Between a robot's frame and its removable rear hip cover there is a 17 mm gap, and tightening the cover's screws would pull the plastic in. Fill that gap at each of two posts; 24 pieces a year.

The post is an upright 20 mm square steel tube. Two M4 screws, 38 mm apart one above the other on its centreline, pass through the 3 mm plastic cover into threads in the post. Take the midpoint between them as datum. The cover's inner face is flat and parallel to the post from 30 mm below that point to well above it. The piece stays with the cover when it is taken off, and the cover is a formed part whose holes may sit half a millimetre out. Loads are screw clamping and a hand pushing on the cover.

A solid spacer block is all this needs, printed in PA12 powder. Twenty-four small blocks need no tool, and the nylon bonds to the cover, so nothing falls out during service.

It is 17 mm deep, to fill the gap exactly. The width of 18 mm stays inside the 20 mm post, and the 56 mm height ends 28 mm below the middle, still on the cover's flat. Both screws go through one piece, so it cannot turn.

The holes are 5.5 mm for M4 screws. That play of 1.5 mm absorbs the cover's tolerance and the bonding. The clamping does not spread over the whole face. From a 7.6 mm screw head it widens through the 3 mm cover to a circle of about 14 mm, which leaves some 120 mm² of nylon around each hole; 1,000 N per screw is then about 8 MPa. PA12 bears that without crushing, but it creeps, and 1,000 N stretches the screw by only about 0.01 mm, so much of the clamping will fade. Medium threadlocker in the post's threads, kept off the cover, stops the screws from working loose.

CAD program (CadQuery, mm):

```python
"""Hip pad. Spans from a frame post to the hip's back. The origin is on the post's face, midway between the screws; y is up and z points to the cover."""

import cadquery as cq

CLEAR = {3: 3.4, 4: 4.5, 5: 5.5, 6: 6.6}
WALL = 3
HIP_BACK = [(96, 810), (96, 640, 300), (128, 470)]
HIP_PAD = dict(size=(18, 56), pitch=38)
FRAME = dict(tube=20, y=66)

HIP_Y = HIP_BACK[0][0]

depth = HIP_Y - WALL - FRAME["y"] - FRAME["tube"] / 2
pad = (
    cq.Workplane("XY")
    .rect(*HIP_PAD["size"])
    .extrude(depth)
    .edges("|Z")
    .fillet(4)
    .cut(
        cq.Workplane("XY")
        .pushPoints([(0, t * HIP_PAD["pitch"] / 2) for t in (1, -1)])
        .circle(CLEAR[5] / 2)
        .extrude(depth)
    )
)

result = pad
```
